- Holds a window ring on the front of a drone's camera. It must be dark, so that it throws no glare into the lens.
- Datum: the lens axis and the camera's flat front face, which is 48 mm across.
- Window ring: 38 mm outside and 5 mm high. A flange at its foot is 39.8 mm across and 1.2 mm thick, and lies on the face.
- Four M2 threads in the face, on a 31 mm square; screw heads are 3.8 mm across.
- The camera tilts about an axis 34 mm behind the face, and nothing may pass 48 mm from that axis.
- Sun, rain, and knocks in handling.
- 150 a year.

A ring with one step does the whole job, so I turn it. Black acetal tube is cheap to cut and dark all through, and a knock can't chip it to a pale edge as it could with paint.

The bore is 38.2 mm, which leaves 0.1 mm around the window ring. A recess at the back, 40 mm across and 1.2 mm deep, takes the flange, so the bezel traps it against the camera. The seat is cut first, and the four 2.2 mm screw holes are drilled afterwards in a jig.

The screws lie 21.9 mm from the axis. An outside diameter of 49 mm leaves 1.5 mm beyond their holes, and the heads still rest on the flat front.

At 3.5 mm thick, the bezel is lower than the window ring, which stands 1.5 mm proud. Its front edge has a 0.5 mm chamfer, and it turns within 45 mm of the tilt axis.

CAD program (FreeCAD, mm):

```python
"""Bezel."""

import FreeCAD as App
import Part
from FreeCAD import Vector

BEZEL_D = 49
BEZEL_T = 3.5
BEZEL_SCREWS = (15.5, 15.5)
RING_D = 38
RING_FLANGE_D = 39.8
RING_FLANGE_T = 1.2


def corners(half, z):
    return [Vector(sx * half[0], sy * half[1], z) for sx in (1, -1) for sy in (1, -1)]


r, bore, recess = BEZEL_D / 2, RING_D / 2 + 0.1, RING_FLANGE_D / 2 + 0.1

bezel = Part.makeCylinder(r, BEZEL_T)
top_edge = [e for e in bezel.Edges if e.CenterOfMass.z > BEZEL_T - 0.1]
bezel = bezel.makeChamfer(0.5, top_edge)

bezel = bezel.cut(Part.makeCylinder(bore, BEZEL_T + 2, Vector(0, 0, -1)))
bezel = bezel.cut(Part.makeCylinder(recess, RING_FLANGE_T + 1, Vector(0, 0, -1)))
for place in corners(BEZEL_SCREWS, -1):
    bezel = bezel.cut(Part.makeCylinder(2.2 / 2, BEZEL_T + 2, place))

result = bezel
Part.show(result)
```
